A spray hose runs beneath each of four drone arms and must not swing into the propeller wash or chafe on the arm. We need a support for it partway along, 2,000 a year. The arm is a plain carbon tube, 30 mm outside, which must not be drilled here. The hose is soft plastic, 8 mm outside and 6 mm inside, and runs parallel to the tube. Keep its axis within 40 mm of the tube's axis. The support can be slid on from the tube's free end during assembly. A filled hose puts less than 1 N on it, but it must not creep along the tube with vibration, nor pinch the hose shut. It gets wet with crop chemicals.

The tube may not be drilled, so the hanger grips it by friction. It is a split band with a second, smaller eye below for the hose, moulded in PA6-GF30 in one piece.

The band has a 30 mm bore and the eye 8.2 mm, both with 2 mm walls and 8 mm wide. The eye's centre is 29 mm below the tube's. One 1.2 mm slit runs down through the band, the web and the eye, and a single M3 bolt between the two bores draws both shut. The slit parts the eye into two jaws. They touch the hose once they have closed by 0.2 mm, so the grip comes before the slit closes. The closed slit then limits how far the hose can be squeezed. The web is 7 mm thick at the bolt.

CAD program (CadQuery, mm):

```python
"""Hose hanger. A split band round the arm tube, with an eye for the hose; one bolt draws both shut."""

import cadquery as cq

DRAFT = 0.6
SOCKET_PLAY = 0.2
TUBE_D = 30
HANGER_W = 8
HANGER_WALL = 2
HANGER_GRIP = 7
HANGER_BOLT_Z = -20.5
HANGER_EYE_Z = -29
HOSE_D = 8

half, eyes = HANGER_W / 2, ((0, TUBE_D), (HANGER_EYE_Z, HOSE_D + SOCKET_PLAY))

# the grip between the band and the eye, drafted both ways from the parting line
hanger = (
    cq.Workplane("YZ")
    .moveTo(0, (HANGER_EYE_Z - TUBE_D / 2) / 2)
    .rect(HANGER_GRIP, -TUBE_D / 2 - HANGER_EYE_Z)
    .extrude(half, both=True, taper=DRAFT)
)

for z, d in eyes:
    boss = (
        cq.Workplane("YZ")
        .moveTo(0, z)
        .circle(d / 2 + HANGER_WALL)
        .extrude(half, both=True, taper=DRAFT)
    )
    hanger = hanger.union(boss)

for z, d in eyes:
    bore = (
        cq.Workplane("YZ")
        .moveTo(0, z)
        .circle(d / 2)
        .extrude(half, both=True, taper=-DRAFT)
    )
    hanger = hanger.cut(bore)

# the split, from inside the band down through the eye
split = (
    cq.Workplane("YZ")
    .moveTo(0, (HANGER_EYE_Z - HOSE_D) / 2)
    .rect(1.2, HOSE_D - HANGER_EYE_Z)
    .extrude(half, both=True, taper=-DRAFT)
)
hanger = hanger.cut(split)

bolt_hole = (
    cq.Workplane("XZ")
    .moveTo(0, HANGER_BOLT_Z)
    .circle(3.4 / 2)
    .extrude(HANGER_GRIP, both=True)
)
hanger = hanger.cut(bolt_hole)

result = hanger
```
